A video transmitter in a metal case, 33.5 mm square, is screwed down on the 3 mm base plate of a quadcopter by four M2 x 8 screws with thread lock from below, on a 25.5 mm square, into threads 5 mm deep. This part lies between case and plate, to keep the case from rattling against the plate under rotor vibration. The case runs hot, and the plate has a cooling opening of 14 x 20 mm under its middle that must stay useful. Two hundred a year will do.

Something soft is needed under the case, but a full sheet of it would cover the cooling opening and keep the heat in. So the pad is a frame.

I cut it from 1.5 mm silicone foam, because PE or EVA foam would go flat for good under the hot case. The screws squeeze it to about 1 mm, which keeps it under pressure and leaves 8 - 3 - 1 = 4 mm of screw in the case, short of the bottom of the thread.

The window is 18 x 22 mm, larger all round than the opening in the plate, so the foam cannot creep over its edge. The frame that remains is 7.25 mm wide on two sides and 5.25 mm on the others. Outside it measures 32.5 mm, half a millimetre inside the case on each side, so that it does not show or catch when squeezed. Four 2.2 mm holes let the screws through and keep the pad in place.

The model, in CadQuery:

```python
"""Transmitter pad."""

import cadquery as cq

M2_CLEAR = 2.2
VTX_W = 33.5
VTX_HOLES = 25.5
VTX_PAD_T = 1.5


def both_sides(*places):
    return [(side * x, y) for x, y in places for side in (1, -1)]


def four_corners(place):
    """Front left, front right, rear left, rear right; the craft's nose points to -y, its left side to +x."""
    return both_sides((place[0], -place[1]), place)


VTX_PLACES = four_corners((VTX_HOLES / 2, VTX_HOLES / 2))

window = cq.Workplane("XY").rect(18, 22).extrude(VTX_PAD_T).edges("|Z").fillet(3)

pad = (
    cq.Workplane("XY")
    .rect(VTX_W - 1, VTX_W - 1)
    .extrude(VTX_PAD_T)
    .edges("|Z")
    .fillet(3)
    .cut(window)  # lets air reach the case
    .cut(cq.Workplane("XY").pushPoints(VTX_PLACES).circle(M2_CLEAR / 2).extrude(VTX_PAD_T))
)

result = pad
```
